A parent or child joins the two halves of a toy's arm with this part, by hand and without tools. Each toy has two, so 200,000 are needed a year. Positions run along the arm from the face where the halves meet, positive outward.

- Inner half: a head 13.4 mm across with two flats 10.4 mm apart, from -6.4 to 0. Its back slopes 1 in 10.
- Behind the head: a neck 10.2 mm across, from -8.6 to -6.4, then a flange 15.8 mm across to -9.8. Two opposite corners on the neck, 13.4 mm across, stop the lugs: in line with the flats when open, and 102 degrees further on.
- Outer half: a collar 13.4 mm across, from 0 to 3.3, then a bar of 10.2 x 5 mm.
- A tongue between the halves carries bending and twist. This part has to pull it home and keep it there.
- A quarter turn should lock it, and it must stay on the outer half when open.

Since the tongue carries the load, the cuff only has to pull. Two lugs inside it stand 10.7 mm apart and slip over the head's flats. After a quarter turn they lie behind the full 13.4 mm of the head. Their faces slope 1 in 10, so the last of the turn draws the halves together and friction holds them.

At the other end two barbs reach 0.35 mm behind the outer half's collar. They snap over it once, keep the cuff from getting lost, and pass on the pull.

The cuff is ABS, 15 mm long, 19 mm across where fingers grip and 16 mm at its nose. Lugs and barbs are both undercuts in a plain tube. I set them a quarter turn apart, so two cores can enter from the ends and pass each other. The injection mould then needs no slides. A bore that widened all round from a 13.7 mm waist halfway along would catch each core by up to 0.06 mm a side where it reaches past that waist. So each core's share of the bore narrows on past the waist, to 13.6 mm: in line with the barbs for the core from the wide end, and over the rest of the round, lugs included, for the core from the nose. The 13.4 mm head and collar still fit, with 0.1 mm a side.

CAD program (build123d, mm):

```python
"""Cuff. Along z from its wide end, which lies at -10 on the arm when locked; z points outward.
cuff_at, neck_at, neck_end and collar_end count from the arm's shoulder, 83 inward of the face where the halves meet.
Two wedges of 1 in 10 lock behind the head; two barbs keep it on the outer half and draw the tongue home."""

from build123d import *

lead_in = 0.4
cuff_at, cuff_l, cuff_step, cuff_d, cuff_nose, cuff_bore = 73, 15, 8.5, 19, 16, 13.7
head_d = 13.4
head_flats = 10.4
neck_at = 74.4
neck_end = 76.6
wedge = 0.1
collar_end = 86.3
barb = 0.35


def turned(points, arc=360, start=0, mode=Mode.ADD):
    """The outline (radius, height), revolved about z."""
    outline = Face(Wire.make_polygon([(r, 0, z) for r, z in points])).rotate(Axis.Z, start)
    revolve(outline, Axis.Z, arc, mode=mode)


r, lug_from, lug_to, barb_from = cuff_bore / 2, neck_at - cuff_at + 0.2, neck_end - cuff_at + 0.03, collar_end - cuff_at
with BuildPart() as cuff:
    turned([(cuff_nose / 2 + 0.1, 0), (cuff_d / 2 - 0.3, 0), (cuff_d / 2, 0.3), (cuff_d / 2 - 0.1, cuff_step - 0.5), (cuff_d / 2 - 0.6, cuff_step),
            (cuff_nose / 2 + 0.05, cuff_step), (cuff_nose / 2 - 0.05, cuff_l - 0.3), (cuff_nose / 2 - 0.3, cuff_l), (r + 0.08, cuff_l),
            (r, cuff_step - 1), (r + 0.06, lug_from), (cuff_nose / 2 + 0.1, lug_from)], start=45)
    tip, half = head_flats / 2 + 0.15, 4.6
    waist, narrow = cuff_step - 1, r - 0.05  # past the waist each core's share of the bore narrows on, so that the core draws
    for s in (-1, 1):
        turned([(narrow, lug_from), (r + 0.4, lug_from), (r + 0.4, waist), (r, waist)], 130, 90 * s - 65)
        with BuildSketch(Plane.XZ.offset(-s * tip)):
            Polygon((-half, lug_from), (half, lug_from), (half, lug_to - s * wedge * half), (-half, lug_to + s * wedge * half), align=None)
        extrude(amount=-s * 1.7)
        with BuildSketch(Plane.YZ):
            with Locations((s * tip, lug_from)):
                RegularPolygon(lead_in, 4)
        extrude(amount=half, both=True, mode=Mode.SUBTRACT)
        tooth = head_d / 2 - barb
        turned([(tooth, barb_from), (narrow, barb_from), (r, waist), (r + 0.4, waist), (r + 0.4, cuff_l - 0.1), (r + 0.1, cuff_l - 0.1), (tooth, barb_from + 0.7)], 50, 90 * s + 65)

result = cuff.part
```
